- Seats a suction blower in a robot's plastic chassis and keeps its hum from the floor plate.
- Blower: 120 g, 22,000 rpm, with a round motor can 30 mm across at the bottom.
- The can's base must stand 2 mm above the chassis floor; the wider fan housing begins 14.8 mm above that floor.
- Round the seat stands a ring, 34 mm inside at the floor and 34.1 at its top, 7.8 high. The corner between ring and floor is rounded, with a radius of 1.1.
- The blower is pushed in from above by hand and must not turn or rattle.
- Warm from the motor; dry.
- 100,000 a year.

The can and the ring leave a gap of 2 mm all round, and the same below. Soft silicone fills it: it stays elastic when warm and grips without adhesive. It is pressed in a simple mould.

The wall is 2.4 mm thick, so the can squeezes it by about 15 % in the ring. That holds the blower against turning and centres it. The floor is 2 mm thick, which sets the height, with an 18 mm hole in the middle, so the can stands on a ring near its edge. The cup is 10 mm high; it rises 2.2 mm above the chassis ring, so plastic never touches the can, and stays 4.8 mm below the fan housing. The lower outer edge has a straight chamfer of 1.1 mm, which clears the rounded corner of the seat.

A layer this thin damps the hum and stops rattle, but it is too stiff to isolate fully at 367 Hz. How much noise remains has to be measured.

The part in CadQuery (millimetres):

```python
"""Blower cup."""

import cadquery as cq

WALL = 2.2
THIN = 2.0
ROUND = WALL / 2
BLOWER_CAN = 30

r = BLOWER_CAN / 2
result = (
    cq.Workplane("XZ")
    .polyline([
        (r - 6, 0),
        (r + 2 - ROUND, 0),
        (r + 2, ROUND),
        (r + 2.1, 10),
        (r - 0.3, 10),
        (r - 0.4, THIN),
        (r - 6, THIN),
    ])
    .close()
    .revolve(360, (0, 0, 0), (0, 1, 0))
)
```
